We need the cross member that ties a spraying drone's two side rails together between tank and battery.

Take the aircraft's centre at the rails' mid-height as datum, with x across, y back and z up. The rails are 17 mm thick and 40 mm high, with inner faces at x = ±141. Each has two 4.5 mm holes right through it for M4, at y = 95.5 and z = ±16. The tank's back stands at y = 86.5, and the battery's guides begin at y = 104.6; keep between them.

As an upper bound, let each end take the whole rolling moment of one arm: 220 N acting 385 mm outside the rail's middle, or 85 N m, bending the member in the upright plane. It gets wet with spray and is rinsed daily. We build 1,000 a year.

The member has to fill a 282 mm gap, fit an 18 mm slot and hold M4 screws at both ends. A constant section does all this, so I extrude it in 6061-T6, saw it to length, drill and tap the ends, and anodise it.

The section is 17 x 40 mm. The rail holes lie 16 mm from mid-height, so I put solid 8 mm chords there, which leave 2 mm of metal above and below each M4 thread. Between them two 2 mm webs are enough.

At the tapped ends the section modulus is about 3,460 mm³, so 85 N m gives 25 MPa. Each screw pulls 85,000 / 32 = 2.7 kN. The threads are 9.5 mm deep, and a 25 mm screw reaches 8 mm into them past the rail.

The part in FreeCAD (millimetres):

```python
"""Middle member. The origin is the member's own middle, which stands at y = 95.5 from the aircraft's centre."""

import math
import FreeCAD as App
import Part
from FreeCAD import Vector

PITCH = {2.5: 0.45, 3: 0.5, 4: 0.7, 5: 0.8, 6: 1, 8: 1.25}
TAP_DRILL = {3: 2.5, 4: 3.3, 5: 4.2, 6: 5}
DRILL_POINT = 118
BAR_W, BAR_H, BAR_WEB, BAR_CHORD = 17, 40, 2, 8
CHORD_Z = (BAR_H - BAR_CHORD) / 2
RAIL_IN = 141


def tan(angle):
    return math.tan(math.radians(angle))


def prism(width, height, radius, half_length):
    """A bar along X, centred on the origin, with its long edges rounded."""
    box = Part.makeBox(2 * half_length, width, height, Vector(-half_length, -width / 2, -height / 2))
    long_edges = [e for e in box.Edges if e.BoundBox.XLength > half_length]
    return box.makeFillet(radius, long_edges)


def tapped(at, along, m, length):
    """The cutter of a tapped hole; the drill goes three pitches deeper than the thread."""
    r, depth = TAP_DRILL[m] / 2, length + 3 * PITCH[m]
    thread = Part.makeCylinder(m / 2, length, at, along)
    drill = Part.makeCylinder(r, depth, at, along)
    point = Part.makeCone(r, 0, r / tan(DRILL_POINT / 2), at + along * depth, along)
    return thread.fuse(drill).fuse(point)


CHORDS = (-CHORD_Z, CHORD_Z)
SIDES = (-1, 1)
half_length = RAIL_IN
holes = [tapped(Vector(s * RAIL_IN, 0, z), Vector(-s, 0, 0), 4, 9.5) for s in SIDES for z in CHORDS]

bar = prism(BAR_W, BAR_H, 0.5, half_length)
bar = bar.cut(prism(BAR_W - 2 * BAR_WEB, BAR_H - 2 * BAR_CHORD, 1, half_length))
for hole in holes:
    bar = bar.cut(hole)

result = bar.removeSplitter()
Part.show(result)
```
